Background: a small servo motor sits inside a robot's forearm and drives the wrist by a toothed belt. It needs a mount that lets the belt be tightened.

From the motor's axis, with X along the belt:
- Motor: 60 mm square flange, pilot 50 mm across and 3 mm high, four holes for M4 on a 70 mm circle; 1.2 kg.
- The motor drops through a window in the casting, 66 mm along X and 64 mm across.
- Casting: four M4 threads at X ±38.5, Y ±20, in a flat seat level with the motor's face. The seat's two recesses are 94 mm long and 17 mm wide, centred on Y ±20.
- Travel for tightening: at least 1 mm either way.
- Belt load about 80 N.
- Pulley hub, 24 mm across, starting 4 mm above the motor's face.
- Yearly need: 600.

A flat plate does it all, so I laser-cut it from 4 mm S235 and tap it in a jig. The steel gives the motor's M4 screws nearly six turns of thread, so they need no nuts. Zinc plating keeps off rust.

The plate is the motor's 60 mm square with two bars across it, 89 mm long. The square lies over the window; only the bars' ends rest on the casting, over about 11 mm each. The 80 N of belt load is small for four such ears.

A slot in each ear lies along the belt, 4.5 mm wide with 2.5 mm between its end centres. The motor can therefore move 1.25 mm either way before the four screws are tightened. The centre hole is 50.4 mm, so the pilot locates the motor and the pulley's hub has free room.

The part in CadQuery (millimetres):

```python
"""J5 motor plate."""

import cadquery as cq

FRAME = 60
PILOT = 50
BOLT_CIRCLE, BOLTS, BOLT_M, FIRST_BOLT = 70, 4, 4, 45
THICK = 4
CLEARANCE = 4.5

dx, dy = 38.5, 20
ear = 11

bar = (
    cq.Workplane("XY")
    .rect(2 * dx + ear + 1, ear + 1)
    .extrude(THICK)
    .edges("|Z")
    .fillet(5.5)
)

result = (
    cq.Workplane("XY")
    .rect(FRAME, FRAME)
    .extrude(THICK)
    .edges("|Z")
    .fillet(2.4)
    .union(bar.translate((0, dy, 0)))
    .union(bar.translate((0, -dy, 0)))
    .faces(">Z")
    .workplane(origin=(0, 0, 0))
    .hole(PILOT + 0.4)
    # ear slots, along the belt
    .faces(">Z")
    .workplane(origin=(0, 0, 0))
    .rarray(2 * dx, 2 * dy, 2, 2)
    .slot2D(2.5 + CLEARANCE, CLEARANCE)
    .cutThruAll()
    # motor screws
    .faces(">Z")
    .workplane(origin=(0, 0, 0))
    .polarArray(BOLT_CIRCLE / 2, FIRST_BOLT, 360, BOLTS)
    .hole(BOLT_M)
)
```
